The landing legs of a cargo drone plug into a tube that crosses the fuselage. At each end that tube must be tied to the side panel. Design the tie, 240 a year.

Datum: the tube's axis, at the side panel's inner face.
- The tube's end is 32 mm in diameter. A 35 mm shoulder faces the panel 10 mm inside it.
- The 1.2 mm panel has two 5.5 mm holes for M5 screws from outside, 26 mm fore and aft of the axis.
- The fuselage floor lies 20.8 mm below the axis. Its edge is cut away for 34 mm fore and aft.
- A 4 mm dowel, upright through the tube's wall, may be used to set the angle.

Worst case: one foot lands alone and its leg yields at 2.7 kN, 208 mm from the centreline. The nearer of the two ties, 168 mm apart, then takes 4.7 kN upright. Sea air.

The piece fills the 10 mm between shoulder and panel, so it is cut from 10 mm 6061 plate. It then stands against both, which fixes the tube lengthwise.

A round body of 20.5 mm radius is the most that clears the floor, and leaves 4.4 mm of wall round the 32.2 mm bore. The bore's extra 0.2 mm is for glue. Two ears run out in straight flanks to the screws at ±26 mm and end in 7 mm radii, inside the floor's cut-out.

The ears are threaded for M5 right through, so the screws go in from outside and no nut has to be held in the closed box. At 4.7 kN each screw takes 2.35 kN, about 165 MPa in shear, even without the bond to the panel.

A 4.1 mm hole takes the dowel that holds the angle while the glue sets. The outline is cut by laser, and the bore 1 mm too small, since a laser doesn't keep 0.2 mm through 10 mm of aluminium; boring to 32.2 mm, drilling and tapping follow in a jig.

The model, in CadQuery:

```python
"""Socket flange. The origin is on the tube's axis at half the thickness, 5 mm inside the panel's inner face; x runs along the tube, z up."""

import math
import cadquery as cq

DOWEL_SEAT = 4.1
GLUE = 0.2
LEG_SOCKET_D = 32
FLANGE_T, FLANGE_R, FLANGE_BOLT, FLANGE_TIP = 10, 20.5, 26, 7
SIDES = (1, -1)


def polar(radius, degrees):
    angle = math.radians(degrees)
    return radius * math.cos(angle), radius * math.sin(angle)


lean = math.degrees(math.acos((FLANGE_R - FLANGE_TIP) / FLANGE_BOLT))
tip_y, tip_z = polar(FLANGE_TIP, lean)
tip_y += FLANGE_BOLT
ring_y, ring_z = polar(FLANGE_R, lean)
end = FLANGE_BOLT + FLANGE_TIP

flange = (
    cq.Workplane("YZ")
    .moveTo(ring_y, ring_z)
    .threePointArc((0, FLANGE_R), (-ring_y, ring_z))
    .lineTo(-tip_y, tip_z)
    .threePointArc((-end, 0), (-tip_y, -tip_z))
    .lineTo(-ring_y, -ring_z)
    .threePointArc((0, -FLANGE_R), (ring_y, -ring_z))
    .lineTo(tip_y, -tip_z)
    .threePointArc((end, 0), (tip_y, tip_z))
    .close()
    .pushPoints([(0, 0)])
    .circle((LEG_SOCKET_D + GLUE) / 2)
    .pushPoints([(s * FLANGE_BOLT, 0) for s in SIDES])
    .circle(5 / 2)
    .extrude(FLANGE_T / 2, both=True)
)

dowel = cq.Workplane("XY").circle(DOWEL_SEAT / 2).extrude(FLANGE_R)

result = flange.cut(dowel)
```
